A humidity gauge's pointer spindle needs a bearing in the middle of the dial. The same piece is the pivot for an adjustable plate behind the dial. Zero is the dial's front face.

In front:
- the pointer's hub has a 1.8 mm pipe ending at +0.4 mm, and widens to 3 mm from +1.85 mm

Behind:
- dial: 0.8 mm aluminium, 3.2 mm hole
- spring washer, 3.2 mm bore, from -0.8 to -1.25 mm, pushing back with 15 N
- plate, 3.1 mm bore, from -1.25 to -2.05 mm, which turns on this piece
- DIN 6799 retaining ring, size 2.3, 0.6 mm thick, behind the plate
- spindle: 1.27 mm journal, with a thrust shoulder at -4.4 mm

The hub and that shoulder should leave 0.2 mm of end play. A pointer 32 mm long may tilt by 0.3 mm at most. Driving torque is tiny, and no oil is allowed at 100 °C. 30,000 a year.

Several diameters must run true to one another, so this is a turned part, in free-cutting C360 brass, with head, seat and clip groove cut in one chucking.

A 4.2 mm head, 1.5 mm high, bears on the dial's front and takes the washer's 15 N pull. Below it a knurled neck, 3.25 mm, presses into the 3.2 mm hole; at 0.7 mm long it stays within the sheet. The 3 mm shank carries the plate, and the ring's groove leaves a 0.5 mm wall round the bore.

Tilt sets the bearing's length. The 1.3 mm bore gives 0.03 mm clearance and, less its lead-in, is 4.5 mm long: 0.03 / 4.5 x 32 = 0.21 mm at the tip. To get that length without a taller head, the hub's pipe runs in a recess, 2.3 mm wide and 1.2 mm deep. The recess's floor at +0.3 mm and the shank's end at -4.3 mm are the thrust faces, with 0.1 mm free at each.

The model, in CadQuery:

```python
"""Bush. The head's underside is z = 0."""

import cadquery as cq

CARRIER_T = 0.8
LEAD_IN = 0.1
DIAL_T = 0.8
DIAL_HOLE = 3.2
WASHER_GAP = 0.45
GROOVE_D = 2.3
CLIP_T = 0.6
HEAD_D, HEAD_H = 4.2, 1.5
NECK_D, NECK_L = DIAL_HOLE + 0.05, 0.7
SEAT_D, SHANK_L = 3, 4.3
BORE_D, RECESS_D, RECESS_L = 1.3, 2.3, 1.2  # the hub's pipe runs in the recess
GROOVE_W, GROOVE_AT = CLIP_T + 0.05, DIAL_T + WASHER_GAP + CARRIER_T + CLIP_T  # its rear flank, from the head

bush = (
    cq.Workplane("XY")
    .circle(HEAD_D / 2)
    .extrude(HEAD_H)
    .faces("<Z")
    .workplane()
    .circle(NECK_D / 2)
    .extrude(NECK_L)
    .faces("<Z")
    .workplane()
    .circle(SEAT_D / 2)
    .extrude(SHANK_L - NECK_L)
    .faces("<Z or >Z")
    .edges()
    .chamfer(LEAD_IN)
)

groove = (
    cq.Workplane("XY", origin=(0, 0, -GROOVE_AT))
    .circle(SEAT_D / 2)
    .circle(GROOVE_D / 2)
    .extrude(GROOVE_W)
)

result = (
    bush.cut(groove)
    .faces(">Z")
    .workplane(origin=(0, 0, 0))
    .cboreHole(BORE_D, RECESS_D, RECESS_L)
    .faces("<Z")
    .edges(cq.selectors.RadiusNthSelector(0))
    .chamfer(LEAD_IN)
)
```
